- A double gear in a toy motor's reduction, loose on a fixed 2 mm steel spindle. Heights are from the case's parting plane.
- Driven by a 9-tooth acetal pinion, module 0.6, 10.8 mm away, from -6.7 to -2.8 mm; this stage is 3:1.
- Drives a 20-tooth acetal gear, module 0.7, 10.75 mm away, from 3 to 7.4 mm; this stage is 2:1.
- On that second axis there is also a pinion 11.4 mm across from -2.5 to 3 mm, and below it a 4 mm hub down to -6.3 mm.
- Another wheel turns just under -6.7 mm. The case's upper seat is at 7.6 mm, its lower one at -6.4 mm.
- Torque 0.043 N m, 0.125 N m stalled; 680 rpm unloaded. Greased.
- 100,000 a year.

Both mates are acetal, and unlike plastics wear each other less, so this gear is nylon. It is moulded in one piece, which keeps the two sets of teeth true to each other.

The ratios ask for 27 teeth of module 0.6 below and 10 of module 0.7 above. The small teeth decide the strength: at stall they carry 0.125 / 0.0035 = 36 N on 4.4 mm of shared face. With a form factor near 0.3 that is about 39 MPa, and 13 MPa in normal work.

A 9 mm hub joins the two and backs the pinion's lower end. It passes the neighbouring 11.4 mm pinion with 0.5 mm to spare. The large wheel clears the 4 mm hub by about 0.26 mm.

A ring groove 3 mm deep cores the thick middle from below. The bore is a straight 2.1 mm, with a lead-in at the end that meets the spindle first.

CAD program (FreeCAD, mm):

```python
"""Second gear."""

import FreeCAD as App
import Part
from FreeCAD import Vector
from math import acos, cos, degrees, pi, radians, sin, tan

DRAFT = 0.6
PRESSURE_ANGLE = 20
ROOT_ROUND = 0.3  # in modules
LEAD_IN = 0.3
MESHES = [(0.9, 20, 13, 15.1), (0.9, 13, 10, 10.9), (0.7, 20, 10, 10.75), (0.6, 27, 9, 10.8), (0.4, 40, 30, 14), (0.4, 30, 10, 8)]
SHIFTS = {9: 0.3, 10: 0.4, 13: 0.3, 20: 0, 27: -0.3, 30: -0.4, 32: -0.4, 40: 0.4}  # profile shift by number of teeth
SERVO_ADDENDUM = 0.95
SERVO_DEDENDUM = 1.2
SERVO_THINNING = 0.08
THIRD_PLANE = (3, 7.4)
SECOND_PLANE = (-6.2, -3)
SECOND_HUB = (9, 2.4)
SECOND_GROOVE = (4.2, 7.6, 3)
SPINDLE_BORE = 2.1


def polar(radius, angle):
    return Vector(radius * cos(radians(angle)), radius * sin(radians(angle)), 0)


def lean(height, draft=DRAFT):
    return height * tan(radians(draft))


def toothed(teeth, module, thinning, addendum, dedendum, shift):
    """The outline of an involute gear with a tooth on +x. Below the base circle the flank runs toward the centre; the roots are fully rounded."""
    pitch_r = module * teeth / 2
    base_r = pitch_r * cos(radians(PRESSURE_ANGLE))
    root_r, tip_r = pitch_r + (shift - dedendum) * module, pitch_r + (shift + addendum) * module
    round_r = root_r + ROOT_ROUND * module
    start_r = max(base_r, round_r)

    def half_angle(r):
        roll = [tan(a) - a for a in (radians(PRESSURE_ANGLE), acos(min(base_r / r, 1)))]
        return degrees((pi / 2 + 2 * shift * tan(radians(PRESSURE_ANGLE)) - thinning) / teeth + roll[0] - roll[1])

    flank = [(r, half_angle(r)) for r in (start_r, (start_r + tip_r) / 2, tip_r)]
    root, step = half_angle(start_r), 360 / teeth
    edges = []
    for n in range(teeth):
        middle = n * step
        rising = [polar(r, middle - a) for r, a in flank]
        falling = [polar(r, middle + a) for r, a in reversed(flank)]
        if start_r > round_r:
            edges.append(Part.LineSegment(polar(round_r, middle - root), rising[0]).toShape())
        edges.append(Part.Arc(*rising).toShape())
        edges.append(Part.LineSegment(rising[-1], falling[0]).toShape())
        edges.append(Part.Arc(*falling).toShape())
        if start_r > round_r:
            edges.append(Part.LineSegment(falling[-1], polar(round_r, middle + root)).toShape())
        edges.append(Part.Arc(polar(round_r, middle + root), polar(root_r, middle + step / 2), polar(round_r, middle + step - root)).toShape())
    return Part.Face(Part.Wire(edges))


def post(diameter, tip, foot, draft=DRAFT):
    """A round post or hole that has its diameter at the foot and narrows toward the tip."""
    radii = [diameter / 2, diameter / 2 - lean(abs(tip - foot), draft)]
    if tip < foot:
        radii.reverse()
    return Part.makeCone(radii[0], radii[1], abs(tip - foot), Vector(0, 0, min(tip, foot)))


def lead_in(diameter, mouth, inward):
    """Chamfers the mouth of a hole that runs up (1) or down (-1) from that height."""
    return post(diameter + 2 * LEAD_IN, mouth + inward * 1.5 * LEAD_IN, mouth, 45)


def servo_teeth(teeth, module, plane):
    """A wheel's teeth between two heights."""
    outline = toothed(teeth, module, SERVO_THINNING, SERVO_ADDENDUM, SERVO_DEDENDUM, SHIFTS[teeth])
    return outline.translated(Vector(0, 0, plane[0])).extrude(Vector(0, 0, plane[1] - plane[0]))


def toothing(mesh, fast, plane):
    """The teeth of the slower (0) or faster (1) wheel of a mesh."""
    return servo_teeth(mesh[1 + fast], mesh[0], plane)


def groove(inner_d, outer_d, depth, face, inward):
    """Cores a wheel out from a face, upward (1) or downward (-1)."""
    floor = face + inward * depth
    return post(outer_d, floor, face).cut(post(inner_d, floor, face, -DRAFT))


def spindle_bore(low, high):
    """A straight bore with a lead-in at the end that meets the spindle first."""
    bore = Part.makeCylinder(SPINDLE_BORE / 2, high - low + 2, Vector(0, 0, low - 1))
    return [bore, lead_in(SPINDLE_BORE, low, 1)]


part = toothing(MESHES[2], 1, (SECOND_HUB[1], THIRD_PLANE[1]))
part = part.fuse(post(SECOND_HUB[0] + 2 * lean(SECOND_HUB[1] - SECOND_PLANE[0 + 1]), SECOND_HUB[1], SECOND_PLANE[1]))
part = part.fuse(toothing(MESHES[3], 0, SECOND_PLANE)).removeSplitter()
part = part.cut(groove(*SECOND_GROOVE, SECOND_PLANE[0], 1))
for tool in spindle_bore(SECOND_PLANE[0], THIRD_PLANE[1]):
    part = part.cut(tool)

result = part.removeSplitter()
Part.show(result)
```
